- Fixed contact that grips one end of a turning blade: 30 A, 600 V. Six per switch, 300,000 a year.
- Datum: the blade's turning axis; y outward along the closed blade, z toward the side from which the blade comes, x across its thickness.
- Blade: silvered copper, 2 mm thick and 10 mm wide, centred on x0 and z0, tip at y36. The contacts are greased.
- Seat: insulating deck at z−16, from y41 outward, between ribs 14.5 mm apart.
- An M5 screw at y50 clamps a 14 mm wide aluminium lug on top, from y43.5 to y69.
- At three of the six contacts, deck and lug change sides: the deck meets the foot at z−15.2, on the leaves' side, and the lug at z−16.
- A separate steel clip, 10 mm wide, squeezes the contact from outside, with about 9 N on each blade face.
- Insulating walls at x±13.4; at two of the six contacts, the wall on one side is only about 11.5 mm from the middle.

Because a steel clip supplies the force, this part only has to conduct and follow the blade. Half-hard copper strip, 0.8 mm thick, is enough, and no spring alloy is needed.

Two leaves rise from a web and close to 1.8 mm, so a 2 mm blade spreads each by 0.1 mm. They run from y27 to y38 and hold the last 9 mm of the blade. Their tips flare to about 5.5 mm, to catch a blade that is a little off centre.

The foot is 14 mm wide, fits between the ribs and has a 5.5 mm hole for the screw. The neck between leaves and foot carries the whole current through 9.8 x 0.8 = 7.8 mm², or 3.8 A/mm² at 30 A.

A progressive die cuts and bends it, with inside radii of one thickness. Then it is tumbled and silver-plated, to match the blade.

The part in CadQuery (millimetres):

```python
"""Jaw, placed from the blade's turning axis, but with outward along -y: two leaves, each JAW_PINCH into the blade's way, and a foot for the lug."""

import math

import cadquery as cq

DECK_START = 41
BLADE_T = 2
JAW_T, JAW_DROP, JAW_START, JAW_L, JAW_HALF, JAW_PINCH = 0.8, 16, 27, 11, 6.1, 0.1
LUG_W = 14
LUG_BARREL = 12.5
LUG_TANG = 13
LUG_Y = 50


def folded(plane, points, t, r):
    """Section of a strip, t thick, folded along a centre line with inside radius r."""
    points = [cq.Vector(x, y) for x, y in points]
    ways = [(b - a).normalized() for a, b in zip(points, points[1:])]
    bend = r + t / 2

    # Points along the centre line, each with the direction of the line there
    line = [(points[0], ways[0])]
    for p, d1, d2 in zip(points[1:-1], ways, ways[1:]):
        half = d1.getAngle(d2) / 2
        reach = bend * math.tan(half)
        middle = p + (d2 - d1).normalized() * (bend / math.cos(half) - bend)
        line += [(p - d1 * reach, d1), (middle, (d1 + d2).normalized()), (p + d2 * reach, d2)]
    line.append((points[-1], ways[-1]))
    left = [(p.x - d.y * t / 2, p.y + d.x * t / 2) for p, d in line]
    right = [(p.x + d.y * t / 2, p.y - d.x * t / 2) for p, d in line]

    section = plane.moveTo(*right[0])
    for side in (left, right[::-1]):
        section = section.lineTo(*side[0])
        for i in range(1, len(side) - 1, 3):
            section = section.lineTo(*side[i]).threePointArc(side[i + 1], side[i + 2])
        section = section.lineTo(*side[-1])
    return section.close()


def mirrored(half):
    """A centre line that runs from the tip of one leg to the tip of the other."""
    return [(-x, y) for x, y in reversed(half)] + list(half)


web, touch = JAW_T / 2 - JAW_DROP, (BLADE_T + JAW_T) / 2 - JAW_PINCH
jaw = folded(
    cq.Workplane("XZ", origin=(0, -JAW_START, 0)),
    mirrored([(JAW_HALF, web), (JAW_HALF, -10.5), (touch, -5), (touch, 2.5), (touch + 1.8, 5.5)]),
    JAW_T,
    JAW_T,
).extrude(JAW_L)

neck, end = JAW_HALF - 1.5 * JAW_T, LUG_Y + LUG_TANG / 2 + LUG_BARREL - 0.5
foot = (
    cq.Workplane("XY", origin=(0, 0, -JAW_DROP))
    .polyline(mirrored([(neck, -JAW_START), (neck, -DECK_START), (LUG_W / 2, -DECK_START - 3), (LUG_W / 2, -end)]))
    .close()
    .moveTo(0, -LUG_Y)
    .circle(2.75)
    .extrude(JAW_T)
    .edges("|Z")
    .edges("<Y")
    .fillet(1.5)
)

result = jaw.union(foot)
```
